Inside a clock's thin round drum, something has to spread the pull of the two screws that hold it to its posts. The drum lies on its side, with a 145.6 mm bore and a 1 mm aluminium wall. Datum: the drum's axis, directly above the middle between the posts. The screws stand upright, 37 mm left and right, and meet the wall where it slopes 30°. They are M4 × 20 with 0.9 mm lock washers, clamp with about 1 kN each, and their tips should end 8 to 11 mm below the drum's outer surface.

The clock's works come down to 28 mm below the axis. Along the drum there is room for 25 mm in front of the screws and 37 mm behind, but the rear lid, which comes down to 56 mm below the axis, reaches in to 23 mm behind them. Never seen. One a clock, 5,000 a year.

Each upright screw on a 30° slope makes a sideways thrust of about 1,000 × tan 30° = 580 N. The two thrusts are equal and opposite, so one bar across both screws can cancel them, where separate pads would slide. The posts are pushed outward as hard, until the screws bear in the bar's holes.

The section has a flat top for the screws and two 12 mm feet that follow the 72.8 mm bore. Between the feet a 4 mm web takes the thrust; with its offset that is about 35 MPa, low for 6063-T6 aluminium. The bar is 8 mm thick at the screws, which puts their tips 9.9 mm below the drum's surface.

It is 44 mm long, so each foot spreads its load along the wall and steadies the drum against nodding. The section is the same all along, so the bar is sawn from an extrusion, then drilled 4.5 mm in a jig.

The model, in CadQuery:

```python
"""Saddle bar."""

from math import sqrt
import cadquery as cq

POST_X = 37
SCREW_HOLE = 4.5
SADDLE_L, SADDLE_FOOT, SADDLE_H, SADDLE_WEB = 44, 12, 8, 4  # bar across both posts, inside the drum
DRUM_D = 147.6
DRUM_T = 1
SADDLE_DROP = sqrt((DRUM_D / 2 - DRUM_T) ** 2 - POST_X**2) - SADDLE_H  # the bar's top below the drum's axis


def saddle_body():
    """The screws' seat is at z = 0; two feet follow the inside of the drum, and the web between them takes their thrust."""
    block = cq.Workplane("XY").box(
        2 * POST_X + SADDLE_FOOT, SADDLE_L, 2 * SADDLE_H, centered=(True, True, False)
    ).translate((0, 0, -2 * SADDLE_H))
    channel = (
        cq.Workplane("XY")
        .box(2 * POST_X - SADDLE_FOOT, 2 * SADDLE_L, 2 * SADDLE_H, centered=(True, True, False))
        .edges("|Y")
        .fillet(SADDLE_WEB)
        .translate((0, 0, -SADDLE_WEB - 2 * SADDLE_H))
    )
    drum = (
        cq.Workplane("XZ", origin=(0, 0, SADDLE_DROP))
        .circle(DRUM_D / 2 - DRUM_T)
        .extrude(SADDLE_L, both=True)
    )
    return block.cut(channel).intersect(drum)


result = (
    saddle_body()
    .faces(">Z")
    .workplane(origin=(0, 0, 0))
    .rarray(2 * POST_X, 1, 2, 1)
    .hole(SCREW_HOLE)
)
```
